A suction socket needs a body for its air valve, clamped through two walls. Measure outward along the valve's axis from the inner socket's inside face, which is a small flat there: the round that the limb fills would reach 1.5 mm further out.

The inner wall is soft sheet, 2.5 mm thick, countersunk at 90 degrees from 22.6 mm at the face to a 19 mm hole; a 0.5 mm conical gasket goes in the countersink and wants 20% squeeze. The outer wall ends at 15 mm; its hole is 16.5 mm, with a flat 7.5 from the axis that starts at 5 mm and runs outward from there. An M16 x 1 nut, 4.5 high, clamps there. A cap on the same thread starts at 20 and must stop against the housing at 28.

Inside works a poppet with a 10 mm head and seal. It closes at 14, lifts 2 mm and reaches 1.2 mm below the seat. The limb presses on the inner end through a liner, at a radius of about 30 mm, and must not feel it. Salt water; suction 0.2 bar; 50 a year.

Acetal doesn't corrode, and cone, thread and seat can be turned in one chucking, so they run true to each other.

The head is 21 mm across with a 45-degree cone that leaves the gasket 0.4 mm: its 20% squeeze. The inner end is dished to a radius of 30 mm, so the limb lies on a continuous surface, with only a narrow land round the edge, 0.2 mm proud.

Four 2 mm ports lead through a 3.5 mm floor into an 8.5 mm inlet. That opens at 14 mm into a 12 mm chamber. The step between them is the seat: the 10 mm seal overlaps it by 0.75 all round, and air passes the head through 1 mm.

One M16 x 1 thread serves nut and cap. Beyond it a plain 14.4 mm nose ends at 28 mm, where the cap stops. A flat 7.25 mm from the axis meets the one in the wall, so the housing can't turn with either.

The model, in CadQuery:

```python
"""Valve housing."""

import math
import cadquery as cq

LEAD_IN = 0.5
VALVE_FLAT = 1.5
VALVE_GRIP = 15
SINK_D = 22.6
HEAD_D = 21
DISH_R = 30
GASKET_T = 0.5
GASKET_SQUEEZE = 0.1
HEAD_Z = -0.2  # the land round the dish
HEAD_CONE = SINK_D / 2 - (GASKET_T - GASKET_SQUEEZE) * math.sqrt(2)  # r + z on the head's underside
VALVE_D = 16
VALVE_PITCH = 1
VALVE_NOSE_D = 14.4
VALVE_NOSE = 2.5
KEY_R, KEY_Z = 7.25, 4  # a flat on the shank keeps it from turning with nut or cap
PORTS, PORT_D, PORT_R = 4, 2, 3.2
INLET_D, INLET_Z, CHAMBER_D, VALVE_SEAT = 8.5, 5, 12, 14
NUT_H = 4.5
NUT_GAP = 0.5
CAP_THREAD = 6.5
CAP_Z = VALVE_GRIP + NUT_H + NUT_GAP
CAP_ROOM = CAP_Z + CAP_THREAD + 1.5 * VALVE_PITCH  # the cap is screwed tight on the housing's end


def turned(*corners):
    """A solid turned about Z from a half section through corners (r, z)."""
    return cq.Workplane("XZ").polyline(corners).close().revolve(360, (0, 0, 0), (0, 1, 0))


def housing_outside():
    """Corners (r, z) from the housing's nose to the rim of its head."""
    r, nose, shoulder = VALVE_D / 2, VALVE_NOSE_D / 2, CAP_ROOM - VALVE_NOSE
    return [(nose, CAP_ROOM), (nose, shoulder), (r, shoulder - (r - nose)), (r, HEAD_CONE - r), (HEAD_D / 2, HEAD_CONE - HEAD_D / 2), (HEAD_D / 2, HEAD_Z)]


housing = turned((0, HEAD_Z), (0, INLET_Z), (INLET_D / 2, INLET_Z), (INLET_D / 2, VALVE_SEAT), (CHAMBER_D / 2, VALVE_SEAT), (CHAMBER_D / 2, CAP_ROOM - LEAD_IN),
                 (CHAMBER_D / 2 + LEAD_IN, CAP_ROOM), *housing_outside())  # M16 x 1
dish = cq.Workplane("XY").sphere(DISH_R).translate((0, 0, VALVE_FLAT - DISH_R))
ports = cq.Workplane("XY").polarArray(PORT_R, 0, 360, PORTS).circle(PORT_D / 2).extrude(INLET_Z + 1)
key = cq.Workplane("XY").box(VALVE_D, VALVE_D, CAP_ROOM, centered=(True, False, False)).translate((0, KEY_R, KEY_Z))

result = housing.cut(dish).cut(ports).cut(key)
```
